When someone pulls a sweeper's hopper by its handle, the sliding carrier under it has to come along. Design the catch behind each rear corner of the hopper, two per machine, 200 a year.

The carrier's side plates are mild steel, 3 mm thick and 45 mm high, and end 52 mm ahead of the hopper's rear face. Their top edges are level with the ledges by which the hopper hangs. Above that level the hopper is wider, and it must lift straight up and out. Its side is 10 mm inside the plate's inner face. A drawer runner lies flat against the plate's outer face and runs on 40 mm past the plate's end.

The hopper's moulded length varies, so leave about 6 mm behind it. The shut door is 44 mm behind the hopper. Allow for a 150 N pull on one catch alone. Dirty water runs over it.

Extending the side plate and turning it in behind the hopper gives a catch with no separate fixing. It is an L of 3 mm S235, laser cut and bent once, butt welded to the plate's end and coated with it. The runner lies across that joint, so the weld goes through the full 3 mm and is ground flush on the outer face before coating.

The long leg is 61 mm, which puts the catching face 58 mm back and leaves the 6 mm of play. The short leg turns in 40 mm, so 27 mm of it stands behind the hopper.

A 150 N pull acts about 24 mm in from the plate. On 45 × 3²/6 = 67.5 mm³ that is 53 MPa, well under 235.

At 45 mm high the catch matches the plate and stops at ledge level, so the hopper lifts past it. Being the same above and below its middle, one part turned over serves both sides.

The part in FreeCAD (millimetres):

```python
"""Cradle stop. Butt welded to an end of the cradle, it turns in behind the hopper."""

import math

import FreeCAD as App
import Part
from FreeCAD import Vector

BEND_R = {1.5: 2, 2: 2, 3: 4, 4: 5, 6: 8}  # inside bend radius by thickness
SHEET = 3
HOPPER_X = (1192, 1652)
RUNNER_X = 1415
RUNNER_SCREWS = [(u, 0) for u in (-165, -140, 140, 165)]
CRADLE_H = 45
CRADLE_PLAY = 6
CRADLE_END = RUNNER_X + RUNNER_SCREWS[-1][0] + 20

rear = HOPPER_X[1] + CRADLE_PLAY - CRADLE_END
inside = BEND_R[SHEET]
outside = inside + SHEET
z = -CRADLE_H / 2
centre = Vector(rear - inside, -outside, z)  # of the bend
diagonal = Vector(math.sqrt(0.5), math.sqrt(0.5), 0)

p1 = Vector(rear + SHEET, -40, z)
p2 = Vector(rear + SHEET, centre.y, z)
p3 = Vector(centre.x, 0, z)
p4 = Vector(0, 0, z)
p5 = Vector(0, -SHEET, z)
p6 = Vector(centre.x, -SHEET, z)
p7 = Vector(rear, centre.y, z)
p8 = Vector(rear, -40, z)

section = Part.Wire([
    Part.LineSegment(p1, p2).toShape(),
    Part.Arc(p2, centre + diagonal * outside, p3).toShape(),
    Part.LineSegment(p3, p4).toShape(),
    Part.LineSegment(p4, p5).toShape(),
    Part.LineSegment(p5, p6).toShape(),
    Part.Arc(p6, centre + diagonal * inside, p7).toShape(),
    Part.LineSegment(p7, p8).toShape(),
    Part.LineSegment(p8, p1).toShape(),
])
stop = Part.Face(section).extrude(Vector(0, 0, CRADLE_H))

result = stop
Part.show(result)
```
